- Job: push an ER32 collet into the nose of a toolholder, and draw it out again when slackened.
- Datum: the nose's end face, plus forwards, in mm.
- Nose: M40 x 1.5 outside thread from 0 to -16; a 44 mm shoulder at -19.5.
- Open collet: front cone of 30° a side, 27 across at +12.4, widening backwards to a 33 mm head with a rim up to 1 long. Behind the head is a groove 29.2 across and 3.6 wide. The head can spring in by 0.5.
- To close the collet fully, the nut advances 4.4.
- Customer's spanner: fits a 50 mm round with six slots, 6.5 wide and 15 long from the front; 100 N m.
- Thrust on the cone 20 kN; a stuck collet may need 3.5 kN to free.
- Runs at 12,000 rpm in coolant and stops at any angle on the thread, so it needs its own balance.
- 3,000 a year.

One piece has to push and pull. The push goes through a 30 degree cone, 27 mm across at its mouth. The pull comes from a lip cut from the solid, which saves a separate ring: a 32.6 mm bore, 1.3 mm off centre, 6.7 to 8 mm behind the face. Its wide side reaches 1.5 mm behind the collet's head and stays 0.4 mm off the groove's floor. The head springs through, and a 37 mm recess gives it room to tilt.

With the lip there, the nut can advance 4.7 mm before it meets the nose, against the 4.4 needed.

I turn it from 42CrMo4 bar, mill the slots, harden it, and grind thread and cone in one holding so that they run true. Across the slots and thread relief 560 mm² remain, or 36 MPa under 20 kN. Four 2 mm holes in the back face offset the lip's 11 g mm.

The part in CadQuery (millimetres):

```python
"""Clamping nut, with its axis on X and plus forwards.

x = 0 is the nut's front face, not the nose's end: on an open collet it lies 12.7 in front of that.
"""

from math import cos, radians, sin, sqrt, tan
import cadquery as cq

TAN30 = tan(radians(30))
EDGE = 0.5  # broken edges
NOSE_THREAD_D = 40  # M40 x 1.5
NUT_D = 50
NUT_L = 23.5
NUT_FACE_D = 38  # a 30 degree chamfer leads from here to the rim
NUT_BLEND = 1
NUT_MOUTH_D = 27
NUT_MOUTH_LAND = 0.3
CONE_DEPTH = 4.5  # 30 degree pressure cone
RECESS_D = 37  # room to tilt the collet's head in
LIP_FRONT = 6.7  # leaves 1.2 for the rim of the collet's head
LIP_BACK = 8  # leaves 4.7 of travel from an open collet, which closes fully in 4.4
LIP_TURNED_D = 29  # before it is bored off centre
LIP_BORE_D = 32.6  # the collet's springy head, 33 across, clicks through
LIP_OFFSET = 1.3  # brings one side into the collet's groove
LIP_CHAMFER = 0.3  # leads the head in
NUT_RELIEF_D = 40.5
NUT_RELIEF_W = 3
NUT_BALANCE_D = 2  # holes in the back face offset the lip
NUT_BALANCE_DEPTH = 5.9
NUT_BALANCE_R = 22.5
NUT_BALANCE_ANGLES = (-40, -20, 20, 40)  # from the lip's wide side
SPANNER_SLOTS = 6
SPANNER_SLOT_W = 6.5
SPANNER_SLOT_L = 15
SPANNER_FLOOR = 22
SPANNER_CHAMFER = 0.6
NUT_THREAD_X = -LIP_BACK - NUT_RELIEF_W
NUT_BALANCE_HOLES = [(NUT_BALANCE_R * sin(radians(a)), -NUT_BALANCE_R * cos(radians(a))) for a in NUT_BALANCE_ANGLES]  # (y, z)
SPANNER_CHAMFER_Z = sqrt(NUT_D**2 - SPANNER_SLOT_W**2) / 2 - SPANNER_CHAMFER
NUT_OUTSIDE = [
    (-NUT_L, NOSE_THREAD_D / 2 + EDGE),
    (-NUT_L, NUT_D / 2),
    (-(NUT_D - NUT_FACE_D) / 2 * TAN30, NUT_D / 2),
    (0, NUT_FACE_D / 2),
    (0, NUT_MOUTH_D / 2),
]
NUT_CONE = [
    (-NUT_MOUTH_LAND, NUT_MOUTH_D / 2),
    (-CONE_DEPTH, NUT_MOUTH_D / 2 + (CONE_DEPTH - NUT_MOUTH_LAND) * TAN30),
]
NUT_BORE = [
    (-CONE_DEPTH, RECESS_D / 2),
    (-LIP_FRONT, RECESS_D / 2),
    (-LIP_FRONT, LIP_TURNED_D / 2),
    (-LIP_BACK, LIP_TURNED_D / 2),
    (-LIP_BACK, NUT_RELIEF_D / 2),
    (NUT_THREAD_X, NUT_RELIEF_D / 2),
    (NUT_THREAD_X, NOSE_THREAD_D / 2),
    (-NUT_L + EDGE, NOSE_THREAD_D / 2),
]
NUT_OUTLINE = NUT_OUTSIDE + NUT_CONE + NUT_BORE


spanner_slot = (
    cq.Workplane("XY")
    .workplane(offset=SPANNER_FLOOR)
    .slot2D(2 * SPANNER_SLOT_L, SPANNER_SLOT_W)
    .extrude(NUT_D / 2 - SPANNER_FLOOR)
)
spanner_slot_chamfer = (
    cq.Workplane("XY")
    .workplane(offset=SPANNER_CHAMFER_Z)
    .slot2D(2 * SPANNER_SLOT_L, SPANNER_SLOT_W)
    .extrude(2 * SPANNER_CHAMFER, taper=-45)
)
spanner_slot = spanner_slot.union(spanner_slot_chamfer)

nut = (
    cq.Workplane("XY")
    .polyline(NUT_OUTLINE)
    .close()
    .revolve(360, (0, 0, 0), (1, 0, 0))
    .edges("%CIRCLE")
    .filter(lambda e: any(abs(e.radius() - d / 2) < 1e-3 for d in (NUT_D, NUT_FACE_D)))
    .fillet(NUT_BLEND)
)

# Off-centre bore that leaves the extraction lip
lip_bore = (
    cq.Workplane("YZ")
    .workplane(offset=-LIP_BACK)
    .center(0, LIP_OFFSET)
    .circle(LIP_BORE_D / 2)
    .extrude(LIP_BACK - LIP_FRONT)
)
nut = (
    nut.cut(lip_bore)
    .edges(cq.selectors.NearestToPointSelector((-LIP_BACK, 0, LIP_OFFSET)))
    .chamfer(LIP_CHAMFER)
)

# Balancing holes
balance_holes = (
    cq.Workplane("YZ")
    .workplane(offset=-NUT_L)
    .pushPoints(NUT_BALANCE_HOLES)
    .circle(NUT_BALANCE_D / 2)
    .extrude(NUT_BALANCE_DEPTH)
)
nut = nut.cut(balance_holes)

# Slots for an ER32 UM spanner
for i in range(SPANNER_SLOTS):
    nut = nut.cut(spanner_slot.rotate((0, 0, 0), (1, 0, 0), 360 / SPANNER_SLOTS * i))

result = nut
```
